This lid covers a rotor at 7,000 rpm, which must stay in view. Take the lid's lower edge as height 0 and the rotor axis as centre, in mm. It lands on a shoulder of 73 radius, round a raised rim that is 10 high, has 68.5 radius at its foot and leans in by 8°. At the front the shoulder has a notch, 34 wide at the top and narrowing at 45° to 26.4. In it a sprung rib, 14 wide, has its flat underside at height -3 and reaches radius 70.3; a finger ledge lies below it at -4.8. Behind, two fixed lugs fill |x| 13 to 30 and hold 3 mm pins at y 82, height 4.5, with 2 mm rubber rings standing out of their outer faces. Pockets 2.8 wide beside the lugs, 7 deep, can guide the lid. It opens 95°. Turning parts reach radius 46 at height 44, and a loose tube can strike with 1 J. Heights up to 88 are free. We build 20,000 a year.

Clear and tough enough for a 1 J blow points to polycarbonate, injection moulded in a polished mould with an even 2.5 mm wall.

A 15.5° cone runs into a crown of 70 mm radius. That clears the turning corners by 4.7 mm and puts the top at 71 mm. A thumb pad at the front continues below the edge as a tab. Its lip reaches in to radius 69.7, 0.6 mm under the rib. Two ribs behind the pad meet the raised rim beside the latch and so fix that bite.

The tail is pocketed to leave three knuckles, one between the lugs and one outside each. The outer ones squeeze the rubber rings by 19%, which lets the lid stay part open. Two fins enter the pockets and guide the lid sideways. The pin holes run right through, so the pins can be driven out.

CAD program (FreeCAD, mm):

```python
"""Lid."""

import math

import FreeCAD as App
import Part
from FreeCAD import Vector

WALL, DRAFT, GAP = 2.2, 1, 0.3
SIDES = (1, -1)
SKIRT_R = 78
DECK_R = 73
DECK_Z = 47
RIM_R, RIM_Z, RIM_TAPER = 68.5, 57, 8
TAIL_ANGLE, REAR_Y = 17, 88.5
CATCH_Z = 44
CATCH_R = 70.3
CATCH_BITE = 0.6
LIP_Z = CATCH_Z - DECK_Z - GAP
LID_WALL, LID_TAPER, DOME_R, TAIL_H = 2.5, 15.5, 70, 9
PAD_W, PAD_H, TAB_H, LIP_W = 33.4, 19, 4.4, 17.5
HINGE_Y, HINGE_H, LUG_IN, LUG_OUT, FIN_R = 82, 4.5, 13, 30, 11
LUG_WALL, HINGE_DECK = 4.4, 4
PIN_D = 3
PIN_X = 6.5
ORIGIN, Z_AXIS = Vector(0, 0, 0), Vector(0, 0, 1)


def slope(angle):
    return math.tan(math.radians(angle))


def rim_r(z):
    """Radius of the raised rim's outside at height z."""
    return RIM_R - (z - DECK_Z) * slope(RIM_TAPER)


def block(x0, x1, y0, y1, z0, z1):
    """A box with draft from z0 toward z1."""
    x0, x1 = sorted((x0, x1))
    sections = []
    for z in (z0, z1):
        d = abs(z - z0) * slope(DRAFT)
        corners = [(x0 + d, y0 + d), (x1 - d, y0 + d), (x1 - d, y1 - d), (x0 + d, y1 - d), (x0 + d, y0 + d)]
        sections.append(Part.makePolygon([Vector(x, y, z) for x, y in corners]))
    return Part.makeLoft(sections, True, True)


def drum(radius, rear, z0, z1, taper):
    """A drum with a flat-backed tail, narrowing from z0 toward z1."""
    sections = []
    for z in (z0, z1):
        r = radius - abs(z - z0) * slope(taper)
        back = rear - abs(z - z0) * slope(DRAFT)
        x, y = r * math.cos(math.radians(TAIL_ANGLE)), r * math.sin(math.radians(TAIL_ANGLE))
        back_x = x - (back - y) * slope(TAIL_ANGLE)
        arc = Part.Arc(Vector(-x, y, z), Vector(0, -r, z), Vector(x, y, z)).toShape()
        tail = Part.makePolygon([Vector(x, y, z), Vector(back_x, back, z), Vector(-back_x, back, z), Vector(-x, y, z)])
        sections.append(Part.Wire([arc] + tail.Edges))
    return Part.makeLoft(sections, True, True)


def band(width, *corners):
    """The front part, so wide, of a ring with this section."""
    section = Part.makePolygon([Vector(u, 0, v) for u, v in corners + corners[:1]])
    ring = Part.Face(section).revolve(ORIGIN, Z_AXIS, 360)
    return ring.common(Part.makeBox(width, SKIRT_R, 2 * RIM_Z, Vector(-width / 2, -SKIRT_R, -RIM_Z)))


def dome(inset):
    """The lid's cone and spherical crown, so far inside its outer face."""
    lean = math.radians(LID_TAPER)
    r, centre = DOME_R - inset, (DECK_R * math.cos(lean) - DOME_R) / math.sin(lean)
    middle = (lean + math.pi / 2) / 2
    start = Vector(r * math.cos(lean), 0, centre + r * math.sin(lean))
    top = Vector(0, 0, centre + r)
    crown = Part.Arc(start, Vector(r * math.cos(middle), 0, centre + r * math.sin(middle)), top).toShape()
    sides = Part.makePolygon([top, ORIGIN, Vector(DECK_R - inset / math.cos(lean), 0, 0), start])
    return Part.Face(Part.Wire([crown] + sides.Edges)).revolve(ORIGIN, Z_AXIS, 360)


def lid_tail():
    return drum(DECK_R - 0.1, HINGE_Y + HINGE_H - 0.2, 0, TAIL_H, LID_TAPER)


def pad_outline():
    """The thumb pad and latch tab as seen from the front, drawn through the lid's wall."""
    x = PAD_W / 2
    ellipse = Part.Ellipse(Vector(0, 0, PAD_H), Vector(x, 0, 0), ORIGIN)
    left = Part.ArcOfEllipse(ellipse, -math.pi / 2, 0).toShape()
    right = Part.ArcOfEllipse(ellipse, 0, math.pi / 2).toShape()
    tab = Part.makePolygon([Vector(x, 0, 0), Vector(x - TAB_H, 0, -TAB_H),
                            Vector(TAB_H - x, 0, -TAB_H), Vector(-x, 0, 0)])
    return Part.Face(Part.Wire([left, right] + tab.Edges)).extrude(Vector(0, -SKIRT_R, 0))


def pin_hole(side):
    """A close bearing in the lid's middle knuckle; the outer knuckle lets the pin's ridges pass."""
    bearing, clearance = [
        Part.makeCylinder((PIN_D + play) / 2, 2 * DECK_R, Vector(side * x, HINGE_Y, HINGE_H), Vector(side, 0, 0))
        for x, play in ((PIN_X, 0.1), (LUG_IN, GAP))
    ]
    return bearing.fuse(clearance)


roof, cheek, middle = TAIL_H - LID_WALL, LUG_OUT + GAP, LUG_IN - GAP - LUG_WALL

tail = lid_tail()
bottom_edge = [e for e in tail.Edges if abs(e.CenterOfMass.z) < 0.01 and e.CenterOfMass.y > HINGE_Y]
tail = tail.makeFillet(5, bottom_edge)  # the square edge above it is the stop
lid = tail.fuse(dome(0)).removeSplitter()
lid = lid.cut(dome(LID_WALL)).removeSplitter()

# Thumb pad, running on below the rim as the latch tab, and the lip that hooks under the catch rib
low, high = Vector(DECK_R + 1.6, 0, -TAB_H), Vector(DECK_R - 4.8, 0, PAD_H + 1)
face = Part.Arc(low, Vector(DECK_R + 0.8, 0, 0), high).toShape()
inside = Part.makePolygon([high, Vector(DECK_R - 7, 0, PAD_H + 1), Vector(DECK_R - 2.3, 0, 0),
                           Vector(DECK_R - 1.5, 0, -TAB_H), low])
pad = Part.Face(Part.Wire([face] + inside.Edges)).revolve(ORIGIN, Z_AXIS, 360)
lid = lid.fuse(pad.common(pad_outline())).removeSplitter()
lip_r = CATCH_R - CATCH_BITE
lip = band(LIP_W, (DECK_R, LIP_Z), (lip_r, LIP_Z), (lip_r, LIP_Z - 0.5), (lip_r + 0.35, -TAB_H), (DECK_R, -TAB_H))
lid = lid.fuse(lip).removeSplitter()
lid = lid.fuse(band(LIP_W, (DECK_R - 1, 0), (lip_r, 0), (lip_r - 0.1, 4))).removeSplitter()  # roofs the catch pocket

# Two ribs behind the pad meet the housing's rim beside the tongue, and so set the catch's bite
ribs = band(PAD_W - 2, (DECK_R - 2, 0.5), *[(rim_r(DECK_Z + z) + 0.05, z) for z in (5, 14)], (DECK_R - 5, 14))
ribs = ribs.cut(Part.makeBox(PAD_W - 5, 2 * DECK_R, 2 * PAD_H, Vector(-(PAD_W - 5) / 2, -DECK_R, -PAD_H)))
lid = lid.fuse(ribs).removeSplitter()

# Pockets in the tail leave three knuckles
right, left = [block(s * (cheek + WALL), s * DECK_R, 46, REAR_Y, 0, roof) for s in SIDES]
pockets = right.fuse(left).common(drum(DECK_R - WALL, REAR_Y, 0, roof, LID_TAPER))
corners = [(HINGE_Y - 4, 0), (HINGE_Y - 4.2, TAIL_H), (REAR_Y, TAIL_H), (REAR_Y, 0), (HINGE_Y - 4, 0)]
knuckle = Part.Face(Part.makePolygon([Vector(-DECK_R, y, z) for y, z in corners])).extrude(Vector(2 * DECK_R, 0, 0))
front_edge = [e for e in knuckle.Edges if (e.CenterOfMass - Vector(0, HINGE_Y - 4, 0)).Length < 0.01]
pockets = pockets.cut(knuckle.makeFillet(3, front_edge))
gaps = []
for s in SIDES:
    gaps.append(block(s * (LUG_IN - GAP), s * cheek, 60, REAR_Y, 0, TAIL_H - HINGE_DECK))
    notch = block(s * (LUG_IN - GAP), s * cheek, HINGE_Y - 5.8, REAR_Y + 2, 0, TAIL_H)
    gaps.append(notch.makeFillet(1.5, [e for e in notch.Edges if abs(e.CenterOfMass.z - TAIL_H / 2) < 0.01]))
    lead_in = Part.makeBox(2, 2, TAIL_H, Vector(-1, -1, 0))  # lead-in for the friction ring
    lead_in.Placement = App.Placement(Vector(s * (cheek - 0.1), HINGE_Y + HINGE_H + 0.3, 0), App.Rotation(Z_AXIS, 45))
    gaps.append(lead_in)
gaps.append(block(-middle, middle, 60, HINGE_Y + 2.2, 0, roof))
pockets = pockets.multiFuse(gaps).removeSplitter()
pockets = pockets.cut(Part.makeCone(DECK_R - 0.4, DECK_R - 0.2, TAIL_H))
lid = lid.cut(pockets).removeSplitter()

# Guide fins and pin holes
fin_round = Part.makeCylinder(FIN_R, 2 * DECK_R, Vector(-DECK_R, HINGE_Y, HINGE_H), Vector(1, 0, 0))
for s in SIDES:
    fin = block(s * cheek, s * (cheek + WALL), HINGE_Y - FIN_R, HINGE_Y - 1, 0, -FIN_R)
    lid = lid.fuse(fin.common(fin_round)).removeSplitter()
for s in SIDES:
    lid = lid.cut(pin_hole(s))

result = lid.removeSplitter()
Part.show(result)
```
